- The threaded mouth through which a crew fills a drone's spray tank from a hose or can.
- Datum: the tank's flat seat round the opening.
- Tank: HDPE, wall 2.5 mm, opening 96 mm. The flat seat is 112 mm across. The tank's process cannot form an accurate thread.
- Keep at least 90 mm clear for pouring.
- Cap: internal thread 104 mm x 4 mm pitch, down to 21 mm below its sealing face. Its skirt, 116 mm inside, hangs 36 mm below that face and must not touch the tank.
- Gasket: soft sponge in the cap, 99 mm outside, 2 mm thick when pressed on the mouth.
- About three turns to open, with wet gloves.
- Crop chemicals, 10 to 40 °C; joint must be tight for the tank's life.
- 300 a year.

The joint has to stay tight for life, and HDPE glues badly but welds well. So the neck is HDPE too, and is spun on the tank until its flange melts on. At 300 a year I turn it rather than pay for a mould with a threaded cavity.

A pilot of 95.7 mm enters the 96 mm opening and centres the neck as it spins. The flange is 110 mm across, inside the 112 mm seat, and 3 mm thick. The bore is 92 mm.

Height follows from the cap. With the gasket at 2 mm, a 36 mm neck holds the skirt 2 mm off the tank. The thread begins 6.5 mm below the mouth, under a plain lip that guides the cap on straight. The cap's thread reaches down to 17 mm above the seat, so 12.5 mm engage: three turns. Below the thread a 6 mm relief gives the tool room to run out. At the thread's root 3.2 mm of wall remain.

The model, in build123d:

```python
"""Filler neck."""

from build123d import *

LEAD_IN = 0.5
TANK_WALL = 2.5
FILLER_D, FILLER_H, FILLER_PITCH, FILLER_LIP = 104, 36, 4, 6  # a coarse thread, three turns to open
NECK_WALL, NECK_FLANGE, NECK_LIP, NECK_PLAY = 6, 3, 2, 0.15
FILLER_RELIEF = 6


def outline(points, radii=()):
    """A face through the points; radii are (index of a corner, radius)."""
    with BuildSketch(mode=Mode.PRIVATE) as sketch:
        with BuildLine():
            Polyline(*points, close=True)
        make_face()
        for index, radius in radii:
            fillet(sketch.vertices().sort_by_distance((*points[index], 0))[0], radius)
    return sketch.sketch


FILLER_NECK = (FILLER_D, FILLER_H, 0.7 * FILLER_PITCH, FILLER_RELIEF, FILLER_LIP)


def neck_outside(d, height, depth, relief, lip):
    """A neck's skin from its mouth to its flange: lip, thread, relief, flange."""
    r, root = d / 2, d / 2 - depth
    return [(root, height), (root, height - lip), (r, height - lip - LEAD_IN), (r, NECK_FLANGE + relief), (root, NECK_FLANGE + relief), (root, NECK_FLANGE),
            (r + NECK_FLANGE, NECK_FLANGE), (r + NECK_FLANGE, 0)]


def neck(d, height, *sizes):
    """A spin-weld fitting: its pilot centres it in the tank's opening while its flange melts on."""
    bore = d / 2 - NECK_WALL
    pilot = bore + NECK_LIP - NECK_PLAY
    with BuildPart() as part:
        revolve(Plane.XZ * outline([*neck_outside(d, height, *sizes), (pilot, 0), (pilot, -TANK_WALL), (bore, -TANK_WALL), (bore, height)]))
    return part.part


result = neck(*FILLER_NECK)
```
